A sewer crawler carries a U-shaped bumper of 8 mm stainless 316 rod ahead of its camera. This part joins the bumper to the hull, and a bent bumper has to be replaceable on site.

The datum is the point on the hull's flat front face midway across, at axle height. The rod's two legs meet the face at right angles, 40 mm left and right of the datum, and stop 0.5 mm short of it. The hull has two M4 threads, 7 mm deep, 29 mm left and right. The camera's nose comes down to 22 mm above the datum, so stay below 20 mm.

Load: with the crawler's front end resting on the bumper, allow 105 N upward at 166 mm ahead of the face. A hard fall may bend the rod. It works in sewage and grit. Build rate is 200 a year, one each.

A flat plate does the job: 304, which welds to the rod, laser-cut from 5 mm sheet with no tooling. It measures 100 × 22 mm with 6 mm corners.

Two 8.2 mm holes let the rod's ends enter the plate, so they are located before welding. The ends stop 0.5 mm short of the hull and cannot hold the plate off it. Two 4.5 mm holes take M4 screws, whose 7 mm heads clear the rod by 3.5 mm, room for a small weld.

That load pries the plate about its upper edge, 11 mm above the screws: 105 × 166 / 11 = 1.6 kN, or 0.8 kN a screw, which M4 stainless carries. Two screws release the whole bumper.

The model, in CadQuery:

```python
"""Guard plate."""

import cadquery as cq

CLEAR = {2: 2.4, 2.5: 2.9, 3: 3.4, 4: 4.5, 5: 5.5, 6: 6.6}  # ISO 273 clearance holes
GUARD_D = 8
GUARD_W = 80
GUARD_PLATE_T = 5
GUARD_SCREW_Y = 29

plate = (
    cq.Workplane("XY")
    .box(GUARD_W + 20, 22, GUARD_PLATE_T, centered=(True, True, False))
    .edges("|Z")
    .fillet(6)
)
plate = (
    plate.faces(">Z")
    .workplane(origin=(0, 0, GUARD_PLATE_T))
    .pushPoints([(-GUARD_W / 2, 0), (GUARD_W / 2, 0)])
    .hole(GUARD_D + 0.2)
)
plate = (
    plate.faces(">Z")
    .workplane(origin=(0, 0, GUARD_PLATE_T))
    .pushPoints([(-GUARD_SCREW_Y, 0), (GUARD_SCREW_Y, 0)])
    .hole(CLEAR[4])
)

result = plate
```
